Each of three wrist motors in a robot's forearm turns a distant gear at up to 4,500 rpm and 28 Nm, through a long shaft; 150 are needed a year. The shaft joins two steel end pieces that face each other, with shoulders 764 mm apart and spigots of 25.95 mm diameter and 28 mm length. The nearest supports, a motor coupling and a gear bearing, lie about 880 mm apart, and a cast wall passes 18 mm from the shaft's axis.

Speed, not torque, sizes this shaft. Pinned at its supports, a tube of 30 mm outside and 25 mm inside whirls at (π / 0.88)² x 0.00976 x 5,170 = 643 rad/s, or about 6,100 rpm. A solid 30 mm bar would whirl near 4,700 rpm, almost at running speed. The slimmer end pieces and the couplings shift this, so it is to be tested at speed. The outside leaves 3 mm to the cast wall.

Torque is easy: 28 Nm gives 12 MPa of shear where the wall is thinnest.

It starts as drawn S355 tube, which welds well. Both ends are bored to 26 mm over 20 mm, so the spigots centre the end pieces. The tube is 748 mm long and stops 8 mm short of each shoulder, which leaves bare spigot for a weld all round.

The part in OpenSCAD (millimetres):

```openscad
// Drive shaft.

$fn = 96;

FOREARM_L = 1200;
LEAD = 0.5;  // lead-in chamfer
MOTOR_REACH = 40;

REAR_X = -200;
STUB_X = -528;
SPIGOT_L = 28;
FRONT_STUB_L = 27;
COUPLING_HUB_L = 25;
COUPLING_GAP = 16;
COUPLING_X = REAR_X + MOTOR_REACH - FOREARM_L;
DRIVE_SHAFT_X = COUPLING_X + COUPLING_GAP + COUPLING_HUB_L;
DRIVE_SHAFT_L = STUB_X - FRONT_STUB_L - DRIVE_SHAFT_X;

END_GAP = 8;  // the tube stops short of the full length at each end
OUTER_R = 30 / 2;
SPIGOT_R = 26 / 2;  // bore at the ends
BORE_R = 25 / 2;

bottom = END_GAP;
top = DRIVE_SHAFT_L - END_GAP;
bore_start = SPIGOT_L;
bore_end = DRIVE_SHAFT_L - SPIGOT_L;

// Half section of the tube: (radius, z)
outside = [
    [OUTER_R - LEAD, bottom],
    [OUTER_R, bottom + LEAD],
    [OUTER_R, top - LEAD],
    [OUTER_R - LEAD, top]
];

inside = [
    [SPIGOT_R + LEAD, top],
    [SPIGOT_R, top - LEAD],
    [SPIGOT_R, bore_end],
    [BORE_R, bore_end - LEAD],
    [BORE_R, bore_start + LEAD],
    [SPIGOT_R, bore_start],
    [SPIGOT_R, bottom + LEAD],
    [SPIGOT_R + LEAD, bottom]
];

module drive_shaft() {
    rotate_extrude()
        polygon(concat(outside, inside));
}

drive_shaft();
```
